Inside a robot's wrist, oil turns a shaft by pushing on a single blade in a round chamber. This part is that blade. Datum: the shaft's axis.

- Chamber: 50 mm bore, 24 mm between its flat end covers, which are hard-anodised aluminium.
- Shaft: 30 mm hub with a flat 14.5 mm from the axis. In the flat is a pocket 8 mm wide and 18 mm long, with round ends, whose floor is 3 mm from the axis.
- A moulded rubber seal, 2 mm wide and 2.1 mm deep, must run over the blade's tip and down both ends.
- Oil at 63 bar on either side; swing up to ±105°.
- The blade must not scrape bore or covers, and must come out for a new seal.
- 100 a year, two in each robot.

Oil pushes on 24 × 10 mm of blade with 6.3 × 240 = 1,500 N, first one way and then the other. The shaft must hold it without rocking, so the blade has a tongue 11.3 mm deep that fills the 8 mm pocket with 0.03 mm to spare. At its root the push bends the tongue at about 54 MPa.

The tongue's ends are round, like the pocket a milling cutter leaves. It slides in by hand and needs no screw, since the chamber's wall keeps it in.

The blade is 23.88 mm long and stops 0.03 mm short of the bore, so it runs free. The seal closes those gaps from a groove 2.5 mm wide and about 1.75 mm deep; the extra width gives the squeezed rubber somewhere to go. Phosphor bronze, milled from bar, will not seize if the blade does touch.

The model, in build123d:

```python
"""Vane. Its tongue stands in the shaft's pocket; a seal runs over its tip and down both ends."""

from build123d import *

SLIP = 0.03
RUN = 0.06
VANE_BORE = 50
VANE_LAND = 24
VANE_L = 24
VANE_T = 8
SEAL_W = 2.5
SEAL_DEPTH = 1.8
BLADE_L = VANE_L - 2 * RUN  # the seal bridges the end play
UP = (0, 0, 1)
AHEAD = (1, 0, 0)
BACK = (-1, 0, 0)


def on(point, way=UP, x=None):
    """A place at point whose z looks along way."""
    return Plane(origin=point, z_dir=way, x_dir=x or (UP if abs(way[0]) > 1e-9 else AHEAD)).location


def outline(corners, plane=Plane.XY):
    """A sketch through corners (x, y) or (x, y, radius)."""
    with BuildSketch(plane) as sketch:
        Polygon(*[c[:2] for c in corners], align=None)
        for x, y, radius in (c for c in corners if len(c) > 2):
            fillet(sketch.vertices().sort_by_distance((x, y, 0))[0], radius)
    return sketch.sketch


def half_section(*corners):
    """The section of a round piece through corners (diameter, z) or (diameter, z, chamfer)."""
    points = [Vector(c[0] / 2, c[1]) for c in corners]
    path = []
    for k, (corner, point) in enumerate(zip(corners, points)):
        beside = (points[k - 1], points[(k + 1) % len(points)])
        path += [point + (p - point).normalized() * corner[2] for p in beside] if len(corner) > 2 else [point]
    return outline([(p.X, p.Y) for p in path], Plane.XZ)


def block(x0, x1, y0, y1, z0, z1, mode=Mode.ADD):
    with Locations(((x0 + x1) / 2, (y0 + y1) / 2, (z0 + z1) / 2)):
        Box(abs(x1 - x0), abs(y1 - y0), abs(z1 - z0), mode=mode)


def sleeve(bore, outside, length, edge=0.3):
    with BuildPart() as part:
        revolve(half_section(*[(d, z, edge) if edge else (d, z) for d, z in ((bore, 0), (outside, 0), (outside, length), (bore, length))]), Axis.Z)
    return part.part


VANE_ROOT = 3
VANE_SEAT = 14.5
VANE_TONGUE = 18
SEAL_FLOOR = VANE_L / 2 - SEAL_DEPTH


def seal_strip(inner, outer, half, width=SEAL_W):
    """A slice along x of the ring between two diameters."""
    with BuildPart() as strip:
        add(sleeve(inner, outer, 2 * half, 0).moved(Pos(0, 0, -half)))
        block(0, outer, -width / 2, width / 2, -half, half, Mode.INTERSECT)
    return strip.part


def seal_frame(inner, core, proud, width=SEAL_W):
    """The seal's groove, as a frame to cut away; core is the diameter at which the frame's opening starts."""
    with BuildPart() as frame:
        add(seal_strip(inner, VANE_BORE + 2 * proud, VANE_L / 2 + proud, width))
        add(seal_strip(core, VANE_BORE - 2 * SEAL_DEPTH, SEAL_FLOOR, 2 * width), mode=Mode.SUBTRACT)
    return frame.part


thick = VANE_T - SLIP
with BuildPart() as part:
    Cylinder((VANE_BORE - RUN) / 2, BLADE_L)
    block(VANE_SEAT, VANE_BORE, -thick / 2, thick / 2, -VANE_L, VANE_L, Mode.INTERSECT)
    add(seal_frame(VANE_LAND, VANE_LAND - 1, 1), mode=Mode.SUBTRACT)
    with BuildSketch(Plane(on((VANE_SEAT, 0, 0), BACK))):
        SlotOverall(VANE_TONGUE - 0.2, thick)
    extrude(amount=VANE_SEAT - VANE_ROOT - 0.2)

result = part.part
```
